We need a cover for a wrist joint that also houses its moving cable, 20 a year. It sits on a flat metal cheek: 25 mm radius round the tilt axis, with straight flanks to a heel 44 mm high at x = −42. The axis is the origin, seen from outside.

A 2.5 mm cable comes up through the cheek round the axis. It lies in a flat coil of 380°, at rest between radii of 15.8 and 19.5 mm to its centre. As the wrist tilts, the coil winds up by as much as 82° and unwinds by as much as 68°. It must not lift out of its layer or be pinched. It comes in from outside at x = −19.5, across the upper flank at y = 23, and must be held there so that outside pulls don't reach the coil.

The cheek has M3 threads, 6 mm deep, at x = −26, y = ±12. The joint works outdoors and gets knocked. Keep it within 8 mm of the cheek.

A dished lid with bosses and a cable slot would need a mould or a lot of milling. At 20 a year I print it in PA12 powder, which is tough enough for knocks.

It has the cheek's outline and is 6 mm high, with a 1.6 mm top. That leaves 4.4 mm inside: enough for the 2.5 mm cable to slide, but too little for two turns to ride over each other. The rim is 3.2 mm thick, so the room round the axis has a radius of 21.8 mm. The coil's outside reaches 20.75 mm at rest. It then holds 117 mm of cable, and the bend that leads out to it from the axis another 20 mm. Unwound by 68°, the coil swells, and the bend, which must reach farther out, takes 28 mm of cable and 6° of the turn. That leaves 109 mm over 306°, a radius of about 20.5 mm, so the coil's outside comes to 21.7 mm: it still fits, but lies close against the rim, which guides it.

A slot 2 mm wide and 4.4 mm high cuts the rim at x = −19.5. A slot as wide as the cable would only guide it and not hold it: a pull from outside would reach the coil. This one is 0.5 mm narrower, so it squeezes the cable and holds it. The two screws are countersunk and pass through 9 mm bosses that stay outside the coil. A 2.5 mm bevel round the top edge keeps it from catching.

The model, in FreeCAD:

```python
"""Far fork cover."""

import math

import FreeCAD as App
import Part
from FreeCAD import Vector

FAR_COVER = 6
SHELL_T = 1.6
FORK_H = 44
FORK_R = 25
FORK_BACK = 42
FORK_COVER_SCREWS = [(-26, y) for y in (-12, 12)]
WRIST_LEAD = 2.5
LEAD_SQUEEZE = 0.5  # the slot is narrower than the cable by this, and grips it
CLEAR = {2: 2.4, 3: 3.4, 4: 4.5, 5: 5.5, 6: 6.6, 8: 9}


def sin(degrees):
    return math.sin(math.radians(degrees))


def cos(degrees):
    return math.cos(math.radians(degrees))


def countersunk(m, depth, top):
    """The cutter for a countersunk screw, from its top down."""
    hole = Part.makeCylinder(CLEAR[m] / 2, depth, top - Vector(0, 0, depth))
    head = Part.makeCone(m / 2, 1.12 * m, 0.62 * m, top - Vector(0, 0, 0.62 * m))
    return hole.fuse(head)


def side_cover(shape, height, screws, wall=SHELL_T):
    """A dished lid with a bevelled rim and a boss for each screw; z = 0 lies on the cheek."""
    cover = shape(0).extrude(Vector(0, 0, height))
    rim = [e for e in cover.Edges if e.CenterOfMass.z > height - 0.01]
    cover = cover.makeChamfer(2.5, rim)
    cover = cover.cut(shape(3.2).extrude(Vector(0, 0, height - wall)))
    bosses = [Part.makeCylinder(4.5, height - 1, Vector(x, y, 0)) for x, y in screws]
    cover = cover.multiFuse(bosses).removeSplitter()
    for x, y in screws:
        cover = cover.cut(countersunk(3, height, Vector(x, y, height)))
    return cover


def fork_shape(inset=0):
    corner = 6
    x, y = corner - FORK_BACK, FORK_H / 2 - corner
    r = corner - inset
    big = FORK_R - inset

    # direction from each centre to where the upper flank touches its circle
    way = math.degrees(math.atan2(-y, -x))
    turn = math.degrees(math.acos((r - big) / math.hypot(x, y)))
    touch = way + turn
    middle = (touch + 180) / 2

    nose_top = Vector(big * cos(touch), big * sin(touch), 0)
    nose_low = Vector(nose_top.x, -nose_top.y, 0)
    heel_top = Vector(x + r * cos(touch), y + r * sin(touch), 0)
    heel_low = Vector(heel_top.x, -heel_top.y, 0)
    heel_mid = Vector(x + r * cos(middle), y + r * sin(middle), 0)
    back_top = Vector(x - r, y, 0)
    back_low = Vector(x - r, -y, 0)

    outline = [
        Part.Arc(nose_low, Vector(big, 0, 0), nose_top),
        Part.LineSegment(nose_top, heel_top),
        Part.Arc(heel_top, heel_mid, back_top),
        Part.LineSegment(back_top, back_low),
        Part.Arc(back_low, Vector(heel_mid.x, -heel_mid.y, 0), heel_low),
        Part.LineSegment(heel_low, nose_low),
    ]
    return Part.Face(Part.Wire([c.toShape() for c in outline]))


FORK_NOTCH = (-19.5, 23)  # the slot where the cable enters, across the upper flank


def make_far_fork_cover():
    cover = side_cover(fork_shape, FAR_COVER, FORK_COVER_SCREWS)
    x, y = FORK_NOTCH
    width = WRIST_LEAD - LEAD_SQUEEZE
    notch = Part.makeBox(width, 12, FAR_COVER - SHELL_T, Vector(x - width / 2, y - 6, 0))
    return cover.cut(notch).removeSplitter()


result = make_far_fork_cover()
Part.show(result)
```
